An optical encoder's board must stand square and at a fixed height over a spinning glass disc, at about 90 °C, with dust kept off the disc. This part holds it. z = 0 is the face of the aluminium motor housing, positive toward the board.

Housing: bore 40, 3 deep; M3 threads at radius 24.5, at 90, 210 and 320° from +X; a hole of 3.04 for a 3 mm dowel at radius 24.5, 0°, 4 deep.

Board: 57 across, underside at z 12.6; screw holes of 3.2 over the threads; holes of 3.1 for 3 mm dowels at radius 24.5, 0° and 180°. The same screws pass through board and carrier.

Disc: 30 across, z 9 to 10, on a hub up to 24 across that comes up through the middle. A cover leaves room to radius 29.5. Height must not drift under the screws or with heat. 60,000 a year.

A plastic part would creep under its screws at 90 °C and let the board sink. Die-cast A380 doesn't, and it expands like the aluminium housing below.

A turned pilot of 39.98, 2 long, centres the carrier in the 40 bore. One dowel sets its angle. Five posts on the 24.5 radius carry the board: three take screws through 3.4 holes, two hold dowels in holes of 2.98. All five are faced in one cut at z 12.6, so the board lies flat.

A round wall, 46 outside and about 2.5 thick, joins the posts and keeps dust from the disc, with over 5 mm of room round it. It ends 0.5 below the board, so that only the machined posts touch. The opening at the foot is 36, wide enough to lower the carrier over the disc.

At 0° one through hole serves two dowels, one into the housing and one into the board.

CAD program (CadQuery, mm):

```python
"""Encoder carrier. Of the housing's alloy, so that it doesn't creep under its screws, and expands with heat as the housing does. Dowels clock it in the housing and locate the board."""

from math import cos, radians, sin, tan
import cadquery as cq

STOCK = 0.6  # on the faces of a die casting that are machined
DRAFT = 1
LEAD_IN = 0.5
CLEAR = {2.5: 2.9, 3: 3.4, 4: 4.5, 6: 6.6, 8: 9}
DOWEL_D = 3
DOWEL_TIGHT = DOWEL_D - 0.02
COLLAR_Z = 105
SEAT_BORE = 40
POST_PCD = 49
POST_D = 7.5
POST_ANGLES = (90, 210, 320)
PIN_ANGLES = (0, 180)
BOARD_Z = 117.6
CARRIER_D, CARRIER_WALL, CARRIER_SKIRT, CARRIER_PLAY, CARRIER_RELIEF = 46, 2.5, 2, 0.02, 0.5


def polar(r, angle):
    return r * cos(radians(angle)), r * sin(radians(angle))


def lean(depth, angle=DRAFT):
    return depth * tan(radians(angle))


POSTS, BOARD_PINS = ([polar(POST_PCD / 2, a) for a in angles] for angles in (POST_ANGLES, PIN_ANGLES))

CARRIER_H, CARRIER_PILOT = BOARD_Z - COLLAR_Z, (SEAT_BORE - CARRIER_PLAY) / 2
CARRIER_FOOT = [(CARRIER_PILOT - 3, -CARRIER_SKIRT), (CARRIER_PILOT - 0.3, -CARRIER_SKIRT), (CARRIER_PILOT, LEAD_IN - CARRIER_SKIRT), (CARRIER_PILOT, 0), (POST_PCD / 2 + POST_D, 0)]


def encoder_carrier_casting():
    """A dust wall round the disc, with a pilot below. The board lies on five posts, clear of the wall."""
    foot, face, top, outside = -CARRIER_SKIRT - STOCK, -STOCK, CARRIER_H - CARRIER_RELIEF, CARRIER_D / 2
    bore, inside, post_h = CARRIER_PILOT - 2, outside - CARRIER_WALL, CARRIER_H + 2 * STOCK
    corner = (inside - 0.2, CARRIER_WALL - STOCK)
    points = [
        (bore + 0.1, foot),
        (CARRIER_PILOT + STOCK, foot),
        (CARRIER_PILOT + STOCK + 0.1, face),
        (outside + 0.3, face),
        (outside, top),
        (inside + 0.3, top),
        corner,
        (bore + 0.15, CARRIER_WALL - STOCK),
        (bore, face),
    ]
    half = (
        cq.Sketch()
        .polygon(points + points[:1])
        .vertices(cq.selectors.NearestToPointSelector((*corner, 0)))
        .fillet(0.8)
        .reset()
    )
    wall = cq.Workplane("XZ").placeSketch(half).revolve(360, (0, 0, 0), (0, 1, 0))

    post = cq.Solid.makeCone(POST_D / 2, POST_D / 2 - lean(post_h, 1.5 * DRAFT), post_h)
    posts = (
        cq.Workplane("XY", origin=(0, 0, face))
        .pushPoints(POSTS + BOARD_PINS)
        .eachpoint(lambda loc: post.moved(loc), True)
    )
    return wall.union(posts)


out, below = CARRIER_FOOT[-1][0], -CARRIER_SKIRT - 2
foot_cut = (
    cq.Workplane("XZ")
    .polyline(CARRIER_FOOT + [(out, below), (CARRIER_FOOT[0][0], below)])
    .close()
    .revolve(360, (0, 0, 0), (0, 1, 0))
)
board_face = cq.Workplane("XY", origin=(0, 0, CARRIER_H))

result = (
    encoder_carrier_casting()
    .cut(foot_cut)
    .cut(board_face.circle(out).extrude(2))
    .copyWorkplane(cq.Workplane("XY", origin=(0, 0, CARRIER_H)))
    .pushPoints(POSTS)
    .hole(CLEAR[3])
    .pushPoints(BOARD_PINS)
    .hole(DOWEL_TIGHT)
)
```
